This plate is the floor of a percussion unit in which twelve solenoids throw pebbles upward. One is needed a year, for indoor use. Datum: plate centre, angles from +x.

- Below: a tube pedestal, 240 mm outside and 10 mm wall, with M5 threads at radius 115, at 30°, 150° and 270°. Nothing may stand proud of the top there.
- Above: three 12 mm hexagon posts with M5 threads, at radius 148, at 90°, 210° and 330°.
- Twelve upright brackets of 6 mm sheet, square to the radius at 137 mm, every 30° from −75°. Each is 36 mm wide with a foot tab 20 wide and 4 deep, and pushes down with 25 N, four at once.
- A circuit board hangs below on seven M3 studs, 8 mm long, at (±69, −48), (±69, 28), (±69, 166) and (0, 166).
- Coil leads drop to sockets within 45 mm of the centre.
- Board plugs stand out behind y = 195 and must stay reachable from above.

The plate has to take recoil, hold threads and locate twelve brackets, so it is milled from 12 mm aluminium. One plate needs no tooling.

Each bracket gets a pocket 6.6 mm wide and 5 mm deep. The 4 mm tab never touches bottom, so the bracket's shoulders bear on the top face. At least 3.7 mm of shoulder rests on metal at each side: 25 N on 2 × 3.7 × 6 = 44 mm² is 0.6 MPa. A 1 mm lead-in lets twelve tabs find their pockets together. Under each pocket 7 mm of metal remains.

The pedestal screws are countersunk to 11.2 mm, so the top stays flat. The posts get 5.5 mm clearance holes for screws from below. The seven M3 holes go through, and the 12 mm thickness holds the full 8 mm of each stud.

The 104 mm opening clears the sockets by 7 mm in radius. The outside is 390 mm, so its rear rim ends at y = 195, where the plugs begin to stand clear.

CAD program (build123d, mm):

```python
"""Lower plate."""

from types import SimpleNamespace
from build123d import *

CLEAR = 6  # thickness of the brackets' cast acrylic sheet
SLOT_PLAY = 0.6
HOLE = {3: 3.4, 4: 4.5, 5: 5.5, 6: 6.6}  # clearance holes
TAB_POCKET = 5
TAB_LEAD = 1
STATIONS, STATION_R, FIRST_STATION = 12, 160, -75
PEDESTAL_D = 240
PEDESTAL_WALL = 10
PEDESTAL_SCREW_R = (PEDESTAL_D - PEDESTAL_WALL) / 2
PEDESTAL_SCREW_START = 30
LOWER_D, LOWER_T = 390, 12
OPENING_D = 104  # the coil leads and their plugs pass here
SINK_D = 11.2  # ISO 10642 M5
POST_R = 148
POST_START = 90
BRACKET_TAB = 20
CUP_FLOOR = 9
JAM_NUT_H = 2
BIG = SimpleNamespace(length=50, depth=40, width=35, wall=2.5, coil=33, plunger=12, pole=14, gap=8, stroke=8, rod=5, thread=4, tip=JAM_NUT_H + CUP_FLOOR,
                      tail=22, spring=10, spring_d=(13.5, 20), clip=18, tab=15, bead=18, holes=[(y, z) for y in (-11, 11) for z in (-7, -37)])
BRACKET_R = STATION_R - BIG.depth / 2 - CLEAR / 2
STANDOFFS = [(x, y) for x in (-69, 69) for y in (-48, 28)] + [(x, 166) for x in (-69, 0, 69)]


def make_tab_pocket(tab):
    """For a bracket's foot, from z = 0 down, with its lead-in."""
    with BuildPart() as pocket:
        with BuildSketch():
            SlotCenterToCenter(tab, CLEAR + SLOT_PLAY + 2 * TAB_LEAD, rotation=90)
        extrude(amount=-TAB_LEAD, taper=45)
        with BuildSketch():
            SlotCenterToCenter(tab, CLEAR + SLOT_PLAY, rotation=90)
        extrude(amount=-TAB_POCKET)
    return pocket.part


pocket = make_tab_pocket(BRACKET_TAB)
with BuildPart() as plate:
    with BuildSketch():
        Circle(LOWER_D / 2)
        Circle(OPENING_D / 2, mode=Mode.SUBTRACT)
    extrude(amount=LOWER_T)
    with Locations((0, 0, LOWER_T)):
        with PolarLocations(BRACKET_R, STATIONS, FIRST_STATION):
            add(pocket, mode=Mode.SUBTRACT)
        with PolarLocations(POST_R, 3, POST_START):
            Hole(HOLE[5] / 2)
        with PolarLocations(PEDESTAL_SCREW_R, 3, PEDESTAL_SCREW_START):
            CounterSinkHole(HOLE[5] / 2, SINK_D / 2, counter_sink_angle=90)
        with Locations(*STANDOFFS):
            Hole(3 / 2)

result = plate.part
```
